Wanted: the piece that joins a tensioning bolt to the plate under a track's recoil spring.

The plate is 8 mm thick with a 30.3 hole. The spring, 72 outside and of 12 mm wire, stands on the plate's front face and pushes it back with up to 6.4 kN. An M16 × 110 bolt, threaded up to its head (ISO 4017), lies on the axis, with its head (24 across flats) inside the spring and its shank running back through the plate to an adjusting nut.

1. Centre the spring on the bolt's axis.
2. Hold the bolt fast at 100 N m, so that it doesn't turn with the nut.
3. Pass the spring's force from plate to bolt.
4. Put the underside of the bolt's head 12 mm in front of the plate's face.

The tensioner works outdoors among mud and water. 40 a year.

One turned piece does all four jobs. A 30 mm spigot fills the plate's hole, and a 46 mm shoulder in front of it, 12 high, centres the spring's 48 mm bore with 1 mm to spare all round. The shoulder's front face is where the bolt's head seats, so its height is the 12 mm asked for.

The bore is tapped M16 behind a relief at its front end, 18 in diameter and 6 deep. Under its head the bolt has up to 6 mm without full thread, and a fillet up to 17.7 wide, so in a bore tapped right through it would jam with its head up to 6 mm too far forward, and couldn't be locked hard against the face. Spigot and shoulder together are 20 long, so the relief leaves 14 mm of thread, which is enough: 100 N m pulls the bolt with about 100 / (0.2 × 0.016) = 31 kN, and 31,000 / (0.75 × π × 16 × 14) = 59 MPa. Round the relief the head bears on a ring from 18 to 22.5 in diameter, 143 mm², with 31,000 / 143 = 217 MPa, which S355 stands.

The spring pushes the plate back, away from the shoulder, so the weld at the rear has to carry the force. The spigot's back edge has a 2 mm chamfer that makes a groove for it: 6,400 / (π × 30 × 2) = 34 MPa. S355 suits both the weld and the thread. The shoulder's outer edge is chamfered to lead the coil on.

The model, in CadQuery:

```python
"""Spring seat. Welded into the seat plate. The tension bolt is screwed through it and locked at 100 N m, with its head inside the spring.

z runs forward along the bolt's axis from the plate's rear face; the plate's front face is at z = 8.
"""

import cadquery as cq

SPRING_PILOT = (46, 12)
SEAT_T = 8
SEAT_SPIGOT = 30
HEAD_RELIEF = (18, 6)  # diameter and depth; it clears the fillet and the unfinished thread under the bolt's head


def section(corners):
    """The half section of a turned piece, from (diameter, z) corners."""
    return cq.Workplane("XZ").polyline([(d / 2, z) for d, z in corners]).close()


pilot, top = SPRING_PILOT[0], SEAT_T + SPRING_PILOT[1]
seat = section([(16, 0), (SEAT_SPIGOT - 4, 0), (SEAT_SPIGOT, 2), (SEAT_SPIGOT, SEAT_T), (pilot, SEAT_T), (pilot, top - 2), (pilot - 4, top),
                (HEAD_RELIEF[0], top), (HEAD_RELIEF[0], top - HEAD_RELIEF[1]), (16, top - HEAD_RELIEF[1])]).revolve(360, (0, 0, 0), (0, 1, 0))

result = seat
```
